We need the fixed body of a covered linear axis, 400 a year. Each marking machine has two: one bolted to a base plate, the other riding crosswise on the first one's slide.

Datum: middle of the body, on its underside.
- Rails: 15 mm wide, 560 long, at ±35, seats 8 high, M3 every 40 mm. Screw axis 34 high.
- Slide: 110 long, 104 wide, travel ±200. Its wings pass over the side walls from 57 up. Buffers need 33 mm at each end.
- End plates carry the screw's bearings: M4 at ±57, heights 7 and 46.
- Below: M5 at ±170 / ±47.5 on the base, or at −100.5 and +36.5 / ±47.5 on the slide. Both use 5 mm dowels at −100.5 and +36.5 on the centreline. A cable clip under the upper body takes one M4 at −275 / −47.5.
- Home sensor: two M3, 231 ± 9.5 along one side, 12 high. Scale: 510 × 20 × 0.8 on a side.

The upper body carries 18 kg up to 164 mm beyond its support. Metal dust is about.

Travel, slide and buffers add up to 400 + 110 + 66 = 576 mm. The section is the same all along, so it is extruded in 6063-T6; from solid, each piece would start as 10.9 kg of metal.

It is an open trough, 125 mm wide and 56 high, which leaves 1 mm under the slide's wings. The floor is 4 mm and the walls 3.5. They thicken to 9.5 mm only where the end plates' M4 threads and the sensor's M3 threads need metal, and still clear the slide by 1 mm.

Extrusions are not straight enough for rails. Both seats, their 1 mm locating shoulders and both ends are therefore milled in one set-up. Two 3 mm dowels in each end, under the rails, then put the bearings on the screw's line.

Both hole patterns are drilled in every body, so one spare fits either place. The M5 heads drop into a 10.5 mm strip of floor between rail seat and wall. One dowel hole is a slot, which takes up pitch error. Shallow recesses hold the scale on either side.

The model, in CadQuery:

```python
"""Axis body."""

import cadquery as cq

PITCH = {3: 0.5, 4: 0.7, 5: 0.8, 6: 1, 16: 1.5, 25: 1.5}
CLEARANCE = {3: 3.4, 4: 4.5, 5: 5.5, 6: 6.6}
DRILL_POINT = 0.3  # a 118 degree point, in diameters
LEAD_IN = 0.5
DOWEL_FLOAT = 2

BODY_L = 576
BODY_W = 125
BODY_H = 56
BODY_FLOOR, BODY_WALL, BODY_BOSS, BODY_R = 4, 3.5, 9.5, 2
SIDE_GROOVES = [(12, 2, 1.5), (27, 1.5, 0.6)]  # height, width, depth
SCALE_W = 20
SCALE_T = 0.8
SCALE_Z = 42.5
RAIL_W = 15
RAIL_Y = 35
RAIL_SEAT = 8
RAIL_SHOULDER = 1
CHEEK_Y = 68.5
DOWEL_L = 10
DOWEL_OUT = 4
DOWEL_SLIP = 5.03
PIN_PRESS = 2.98
SENSOR_X = 231
SENSOR_Z = SIDE_GROOVES[0][0]
SENSOR_PITCH = 19
BASE_SCREW_X, MOUNT_Y = 170, 47.5
Y_MIDDLE = -32  # middle of the holes for the slide, along the body from its own middle
PORT_Y, PORT_Z = (-57, 57), (7, 46)


def symmetric(half):
    """The corners of an outline, from those of its right half, bottom to top."""
    return [*half, *((-x, y) for x, y in reversed(half))]


side, shoulder = BODY_W / 2, RAIL_SEAT + RAIL_SHOULDER
wall, boss = side - BODY_WALL, side - BODY_BOSS
inner, outer = RAIL_Y - RAIL_W / 2, RAIL_Y + RAIL_W / 2

section = symmetric([
    (side, 0), (side, BODY_H), (wall, BODY_H),
    (wall, PORT_Z[1] + 7), (boss, PORT_Z[1] + 4), (boss, PORT_Z[1] - 4), (wall, PORT_Z[1] - 7),
    (wall, SENSOR_Z + 7), (boss, SENSOR_Z + 4), (boss, BODY_FLOOR),
    (outer, BODY_FLOOR), (outer, RAIL_SEAT), (inner, RAIL_SEAT),
    (inner, shoulder), (inner - 3, shoulder), (inner - 5, BODY_FLOOR),
])

body = (
    cq.Workplane("YZ")
    .polyline(section).close()
    .extrude(BODY_L / 2, both=True)
    .edges("|X").edges("<Z").fillet(BODY_R)
)

for height, width, depth in [*SIDE_GROOVES, (SCALE_Z, SCALE_W + 0.5, SCALE_T)]:
    grooves = (
        cq.Workplane("YZ")
        .pushPoints([(-side, height), (side, height)])
        .rect(2 * depth, width)
        .extrude(BODY_L / 2, both=True)
    )
    body = body.cut(grooves)

# Rail taps, base screws and the clip's tap
body = (
    body.copyWorkplane(cq.Workplane("XY"))
    .rarray(40, 2 * RAIL_Y, 14, 2).circle(3 / 2).cutBlind(RAIL_SEAT)
    .rarray(2 * BASE_SCREW_X, 2 * MOUNT_Y, 2, 2).circle(CLEARANCE[5] / 2).cutBlind(BODY_FLOOR)
    .pushPoints([(-275, -MOUNT_Y)]).circle(4 / 2).cutBlind(BODY_FLOOR)
)

# Screws for the slide, and the slot that takes up any error of pitch between its dowels
body = (
    body.copyWorkplane(cq.Workplane("XY", origin=(Y_MIDDLE, 0, 0)))
    .rarray(2 * CHEEK_Y, 2 * MOUNT_Y, 2, 2).circle(CLEARANCE[5] / 2).cutBlind(BODY_FLOOR)
    .pushPoints([(CHEEK_Y, 0)]).slot2D(DOWEL_SLIP + DOWEL_FLOAT, DOWEL_SLIP).cutBlind(BODY_FLOOR)
)

# Reamed dowel hole, with its lead-in on the underside
body = (
    body.copyWorkplane(cq.Workplane("YX", origin=(Y_MIDDLE - CHEEK_Y, 0, 0)))
    .cskHole(DOWEL_SLIP, DOWEL_SLIP + 2 * LEAD_IN, 90, depth=BODY_FLOOR)
)

# Sensor taps
body = (
    body.copyWorkplane(cq.Workplane("XZ", origin=(0, -side, 0)))
    .pushPoints([(SENSOR_X - SENSOR_PITCH / 2, SENSOR_Z), (SENSOR_X + SENSOR_PITCH / 2, SENSOR_Z)])
    .hole(3, depth=BODY_BOSS)
)

# Port taps, each with its pilot hole
ports = [(y, z) for z in PORT_Z for y in PORT_Y]
end_holes = (
    cq.Workplane("YZ", origin=(BODY_L / 2, 0, 0))
    .pushPoints(ports).circle(4 / 2).extrude(-11)
    .pushPoints(ports).circle((4 - PITCH[4]) / 2).extrude(-(11 + 1.6 * PITCH[4]))
)

# Blind holes for the small dowels, reamed down to the drill's point.
pin_r, pin_depth = PIN_PRESS / 2, DOWEL_L - DOWEL_OUT + 0.5
pin_seat = (
    cq.Workplane("XZ")
    .polyline([
        (0, 0), (0, pin_r + LEAD_IN), (-LEAD_IN, pin_r),
        (-pin_depth, pin_r), (-pin_depth - DRILL_POINT * PIN_PRESS, 0),
    ])
    .close()
    .revolve(360, (0, 0, 0), (1, 0, 0))
)
for y in (-RAIL_Y, RAIL_Y):
    end_holes = end_holes.union(pin_seat.translate((BODY_L / 2, y, RAIL_SEAT / 2)))

body = body.cut(end_holes).cut(end_holes.mirror("YZ"))

result = body
```
